A crawler's lifting frame needs a saddle on top. It carries up to 1.5 kg of extra equipment, and it is where people will grab the machine, so it must take 180 N upward from two gloved hands, one on each side.

Datum: the frame's centreline, at the top of its flat cover. The cover is 54 mm wide and 4.5 thick. Beside it the frame falls away at 45 degrees to x = ±37.5. Under the cover, which has clearance holes there, the frame has four M3 threads for the saddle: at x = ±24.3, 1 and 33 mm behind the middle between the axles. Below, the hull's sides are at x = ±38. When folded, the saddle must clear side bars that start at x = ±70, 65 below the datum, and lifting rings from x = ±76. Along the machine there is 100 mm between the axle flanges.

It gets wet and dirty. The order is for 60 a year.

Hands need an edge to hook under, clear of the hull, so the saddle is an arch with a leg down each side. It is milled from 6061-T6, 133 mm wide and 50 long.

The legs are 11.5 mm thick and leave 17 mm to the hull for fingertips. They end 63 mm below the cover's top, just above the side bars, so on the folded machine fingers reach in from the ends of the arch. Inside, a 24 mm radius leads each leg into the top.

Over the cover the arch is only 4 mm thick. With 90 N under each leg, 36.5 mm outside the screws, the section through their holes sees 90 x 36.5 / 109 = 30 MPa. A recess 54.4 mm wide fits over the cover and locates the arch sideways. Four countersunk M3 screws leave the top flat for equipment. The long corners are rounded 0.5 mm for the hands. So are the edges round the two end faces: fingers reach in there with 90 N on each hand, and rounding the long corners alone would leave them a sharp edge. Only in the recess do the end faces keep sharp edges, against the cover, where no finger reaches.

CAD program (build123d, mm):

```python
"""Yoke, the saddle on the lifting frame.

x runs across, y to the rear, z up. The origin is midway between the axles, 43 mm below the top of the cover.
"""

from functools import cache
from build123d import *

FRAME_TOP = 38.5
DECK_X = 27
DECK_TOP = 43
YOKE_X, YOKE_FRONT, YOKE_L, YOKE_TOP, YOKE_LOW, ARCH_X, ARCH_R, YOKE_EDGE = 66.5, -8, 50, 47, -20, 55, 24, 0.5
YOKE_SCREWS = [(s * 24.3, y) for y in (1, 33) for s in (-1, 1)]
CLEARANCE = {1.6: 1.8, 2: 2.4, 2.5: 2.9, 3: 3.4, 4: 4.5, 5: 5.5, 6: 6.6}
DOWN = (Align.CENTER, Align.CENTER, Align.MAX)
Z = Vector(0, 0, 1)
CUT = Mode.SUBTRACT


def at(x, y, z, way=Z, x_dir=None):
    """A place whose z points along way."""
    return Location(Plane((x, y, z), x_dir=x_dir, z_dir=way))


def drilled(places, d, deep):
    with Locations(*places):
        Cylinder(d / 2, deep, align=DOWN, mode=CUT)


def seat(places, d, deep, lead=0.4):
    """A bore with a lead-in."""
    drilled(places, d, deep)
    with Locations(*places):
        Cone(d / 2, d / 2 + lead, lead, align=DOWN, mode=CUT)


def sunk(places, d, deep):
    """A clearance hole for an ISO 10642 head."""
    seat(places, CLEARANCE[d], deep, 1.12 * d - CLEARANCE[d] / 2)


def rounded(points, r=0):
    """A polygon; a third number at a point is the radius there."""
    with BuildSketch() as s:
        with BuildLine():
            Polyline(*[p[:2] for p in points], close=True)
        make_face()
        for p in points:
            if radius := p[2] if len(p) > 2 else r:
                fillet(s.vertices().sort_by_distance((p[0], p[1], 0))[0], radius)
    face = s.sketch.face()
    return face if face.normal_at().Z > 0 else -face


def mirrored(half):
    """A whole outline from its half on +x."""
    return half + [(-p[0], *p[1:]) for p in half[::-1] if p[0]]


def slab(face, z0, z1, mode=Mode.ADD, plane=Plane.XY):
    extrude(plane * Pos(0, 0, z0) * face, z1 - z0, dir=plane.z_dir, mode=mode)


@cache
def make_yoke():
    notch = DECK_X + 0.2
    with BuildPart() as p:
        slab(rounded(mirrored([(YOKE_X, YOKE_TOP), (YOKE_X, YOKE_LOW), (ARCH_X, YOKE_LOW), (ARCH_X, FRAME_TOP, ARCH_R), (notch, FRAME_TOP), (notch, DECK_TOP)])), -YOKE_FRONT - YOKE_L, -YOKE_FRONT, plane=Plane.XZ)
        long = p.edges().filter_by(Axis.Y).group_by(Axis.Z)
        ends = [e for face in p.faces().filter_by(Axis.Y) for e in face.edges() if not FRAME_TOP + 1 < e.center().Z < YOKE_TOP - 1]  # all but the recess's, which lie against the cover
        fillet([*long[0], *long[-1], *ends], YOKE_EDGE)  # for the hands
        sunk([at(x, y, YOKE_TOP) for x, y in YOKE_SCREWS], 3, YOKE_TOP - DECK_TOP)
    return p.part


result = make_yoke()
```
